- Purpose: join a front leg and the housing round it to the beam above, so that the leg can be unbolted and moved to another track width.
- Positions are from the leg's axis.
- Beam: flat underside 101.6 mm wide, its middle 25 mm ahead. It takes four M8 screws from below: 115 mm inboard and 45 outboard, each 55 ahead and 5 behind.
- Leg: 50.8 mm square tube, 3.2 mm corner radius. It stands 5 mm deep in this part, and cables run up inside it.
- Housing below, of 5052-H32 aluminium: outboard and rear walls 25 to 32 mm from the axis, front wall 121 to 128 ahead, reaching 148 inboard. The outboard wall is solid for the first 50 mm down.
- Worst load: 356 N forward or rearward at soil level, 1,115 mm below.
- The same part must serve left and right: 40 a year, two per robot.

The load's moment here is 356 × 1.115 = 397 N m. Tilting over the beam's edge, it pulls with 2.3 kN on each of the two far M8 screws, which is modest.

The plate's own worst place is the front row of screws. If the housing's front wall takes the whole pull, that is 397 / 0.153 = 2.6 kN, 69 mm ahead of the screws. Across the 132 mm of metal left there, 7.94 mm of 6061-T6 sees about 130 MPa, roughly half its yield away from welds. But the outboard wall's weld crosses this row, and beside it the yield falls to about 110 MPa, so there the plate alone would yield. The wall stands on edge under it, 6.35 mm thick and 50 mm deep. By itself it would see 68 MPa from the whole 180 N m, and its 5052 yields at only about 65 MPa beside the weld. But welded together the two bend as one: counting just 25 mm of the plate's width, the most is 38 MPa, at the wall's lower edge, and at the weld it is 15 MPa.

It is laser cut flat, 220 × 180 mm, which leaves room for a weld round the housing's walls. The opening for the leg is 51.6 mm square, so the leg has 0.4 mm of play all round and its cables pass straight up.

Two windows, 52 × 86 and 18 × 86 mm, lie inside the housing's outline, clear of the welds, and save 0.13 kg. With no countersinks or steps, the plate turned over fits the other side.

CAD program (CadQuery, mm):

```python
"""Front top plate."""

import cadquery as cq

BEAM_AHEAD = 25  # a beam's middle lies this far ahead of its legs
FRONT_LEG = (50.8, 50.8, 3.175)
TOP_T = 7.94
LEG_PLAY = 0.4
TOP_INNER, TOP_OUTER, TOP_FRONT, TOP_REAR = -160, 60, -140, 40
LEG_SCREWS = [(x, y - BEAM_AHEAD) for x in (-115, 45) for y in (-30, 30)]
CLEAR = {3: 3.4, 4: 4.5, 5: 5.5, 6: 6.6, 8: 9, 10: 11, 12: 12.5}


def rectangle(x0, y0, x1, y1, radius):
    """A block as thick as the plate, from corner to corner, with rounded upright edges."""
    return (
        cq.Workplane("XY")
        .box(x1 - x0, y1 - y0, TOP_T)
        .edges("|Z")
        .fillet(radius)
        .translate(((x0 + x1) / 2, (y0 + y1) / 2, 0))
    )


half = FRONT_LEG[0] / 2 + LEG_PLAY
leg_opening = rectangle(-half, -half, half, half, FRONT_LEG[2])

windows = [rectangle(-98, -74, -46, 12, 10), rectangle(-147, -74, -129, 12, 8)]

plate = rectangle(TOP_INNER, TOP_FRONT, TOP_OUTER, TOP_REAR, 12)
for window in windows:
    plate = plate.cut(window)
plate = plate.cut(leg_opening)

screw_holes = (
    cq.Workplane("XY")
    .pushPoints(LEG_SCREWS)
    .circle(CLEAR[8] / 2)
    .extrude(TOP_T, both=True)
)

result = plate.cut(screw_holes)
```
